Design the insulating body of a panel-mounted C19 outlet for a PDU; 16,000 a year.

Datum: outlet centre on the panel's outer face.
- Panel: steel, 1.0, up to 1.31 with paint. Hole 29.2 x 37.0, radius 5.2. Neighbouring outlets are 35.6 away in x and 42.4 in y.
- Plug side, IEC 60320 sheet J: boss 20 x 28, recess 26.8 x 34.6, both 20 deep. Pins 2 x 6, long side along y, at (-4, ±6.5) and (4, 0).
- Three contacts enter from behind at (-4, ±7) and (4, 0), either way round. Leaves 5.4 wide along y, spreading to 5 at most. A bridge, 4.2 wide, reaches 5.8 from the centre along y and lies between 12.6 and 25 deep.
- A retaining plate, 2 thick, lies at 25 deep. It has two windows, 1.75 x 8.2, centred at x = ±11.575.

Plugs push and pull with 60 N. 240 V, 16 A, air at 45 °C.

One moulding holds flange, shell and boss, so the face cannot come off the live parts. The material is flame-retardant PA6-GF30.

The flange is 34.6 x 42.2 and 2 thick, just inside the pitch. The shell is 28.8 x 36.6 with a 1 mm wall. Two arms, 8 wide and 13.5 long, are slit free in its sides. Their barbs stand 1.4 behind the flange, clear of the thickest painted panel, and bend in 0.6 on the way through: 1.5 x 1 x 0.6 / 13.5² = 0.5% strain.

The boss runs on behind the recess as a neck to 25 deep. Its chambers are 5.1 wide, so their walls stop a leaf that a pin pushes aside. A shoulder at 12.55 takes the pull on a contact. Chambers and pockets are symmetrical, for contacts either way round. Further cores thin the boss.

Two hooks behind the recess hold the retaining plate with 0.05 of play. Two mould slides form arms and hooks; the rest draws straight, with half a degree of draft.

CAD program (CadQuery, mm):

```python
"""C19 housing."""

from math import radians, tan
import cadquery as cq

SHEET = 1
FLANGE, SHELL, GROOVE, BOSS, BOSS_H = (34.6, 42.2, 2), (28.8, 36.6, 5), (26.8, 34.6, 4), (20, 28, 3), 20
PINS = [(-4, 6.5), (4, 0), (-4, -6.5)]
SLOT = 6.6
LEAF = 5.4
CORES = [(4.2, 10, 8, 5), (4.2, -10, 8, 5), (-7.1, 3.2, 3, 3.6), (-7.1, -3.2, 3, 3.6), (-1.1, 3.6, 2.4, 4), (-1.1, -3.6, 2.4, 4)]
FACE_T = 2
SLOT_W = 2.5
LEAD_IN = 0.4
DRAFT = 0.5
BACK_T, NECK_L, CONTACT_PLAY = 1.4, 7, 0.1
CHAMBER_W = 5.1  # its walls stop a leaf that a pin pushes aside
ARM_W, ARM_L, ARM_SLIT, BARB, BARB_L, CATCH = 8, 13.5, 1.2, 0.8, 6, SHEET + 0.4  # the catch has room for thick sheet, a thick coat and the barb's swing
INSERT_T = 2
HOOK_T, HOOK_BARB, HOOK_NOSE, HOOK_PLAY = 1, 0.5, 1.8, 0.05
LEAF_T = 0.6
LEAF_R = 1.2
BRIDGE_AT = 12.6
BRIDGE_NECK = 1.3
BUS_D = 2.8
BUS_PITCH = 7
EARTH = 1
FORK = BUS_D + 0.2

floor_depth = BOSS_H - FACE_T
rear_depth = floor_depth + NECK_L


def block(shape, length, taper, origin=(0, 0, 0)):
    """A drafted block on a rounded rectangle (width, height, radius)."""
    w, h, r = shape
    outline = cq.Sketch().rect(w, h).vertices().fillet(r)
    return cq.Workplane("XY", origin=origin).placeSketch(outline).extrude(length, taper=taper)


def plug_recess():
    """The room that the plug's shroud enters, with the boss's place."""
    return block(GROOVE, -BOSS_H, DRAFT, (0, 0, FACE_T)).faces("<Z").edges().fillet(0.5)


def chambers():
    """Rooms for the leaves, pockets for the bridges, and cores, all open to the rear."""
    far = LEAF / 2 + BRIDGE_NECK
    reach = far + LEAF_R + LEAF_T + CONTACT_PLAY
    room = (CHAMBER_W, 2 * far, 0.4)
    pocket = (FORK + 2 * (LEAF_T + CONTACT_PLAY), 2 * reach, LEAF_R + LEAF_T)
    top = HOOK_PLAY - BRIDGE_AT
    part = cq.Workplane("XY")
    for pin, (x, _) in enumerate(PINS):
        y = BUS_PITCH * (EARTH - pin)  # at the contacts' pitch of 7, not the pins' 6.5
        part = part.add(block(room, -rear_depth, -DRAFT, (x, y, 0)))
        part = part.add(block(pocket, -top - rear_depth, -DRAFT, (x, y, top)))
    for x, y, w, h in CORES:
        part = part.add(block((w, h, 0.8), -rear_depth, -DRAFT, (x, y, 0)))
    return part.combine()


def boss():
    """It rises from the groove's floor to the face, and runs on behind the floor as a neck."""
    slots = cq.Workplane("XY").pushPoints(PINS).rect(SLOT_W, SLOT).extrude(FACE_T)
    return (
        block(BOSS, BOSS_H, DRAFT, (0, 0, -floor_depth))
        .union(block(BOSS, -NECK_L, DRAFT, (0, 0, -floor_depth)))
        .cut(slots)
        .faces(">Z").edges().chamfer(LEAD_IN)
    )


wall_x, back, catch = SHELL[0] / 2, floor_depth + BACK_T, rear_depth + INSERT_T + HOOK_PLAY

part = (
    block(FLANGE, FACE_T, 2)
    .faces(">Z").edges().fillet(0.5)
    .union(block(SHELL, -back, DRAFT))
    .cut(plug_recess())
)

# snap arms for the panel
arm_y, slit_y, arm_end = ARM_W / 2, ARM_W / 2 + ARM_SLIT, -CATCH - ARM_L
slits = (
    cq.Workplane("YZ")
    .polyline([(-slit_y, arm_end), (-slit_y, 0), (slit_y, 0), (slit_y, arm_end),
               (arm_y, arm_end), (arm_y, -CATCH), (-arm_y, -CATCH), (-arm_y, arm_end)])
    .close()
    .extrude(wall_x, both=True)
)
barb = (
    cq.Workplane("XZ")
    .polyline([(wall_x - 0.3, -CATCH), (wall_x - 0.3, -CATCH - BARB_L), (wall_x + BARB, -CATCH - 0.6), (wall_x + BARB, -CATCH)])
    .close()
    .extrude(ARM_W / 2, both=True)
)

# hooks for the insert
x, lean = GROOVE[0] / 2 - 1, (catch + HOOK_NOSE - back) * tan(radians(DRAFT))
hook = (
    cq.Workplane("XZ")
    .moveTo(x - HOOK_T - lean, BACK_T / 2 - back)
    .lineTo(x - HOOK_T, -catch - HOOK_NOSE)
    .lineTo(x - HOOK_BARB, -catch - HOOK_NOSE)
    .lineTo(x + HOOK_BARB, -catch - 0.3)
    .lineTo(x + HOOK_BARB, -catch)
    .lineTo(x, -catch)
    .lineTo(x, -back - HOOK_T / 2)
    .tangentArcPoint((HOOK_T / 2, HOOK_T / 2))
    .lineTo(x + HOOK_T, -back)
    .close()
    .extrude(ARM_W / 2, both=True)
)

result = (
    part.cut(slits)
    .union(barb)
    .union(barb.mirror("YZ"))
    .union(hook)
    .union(hook.mirror("YZ"))
    .union(boss())
    .cut(chambers())
)
```
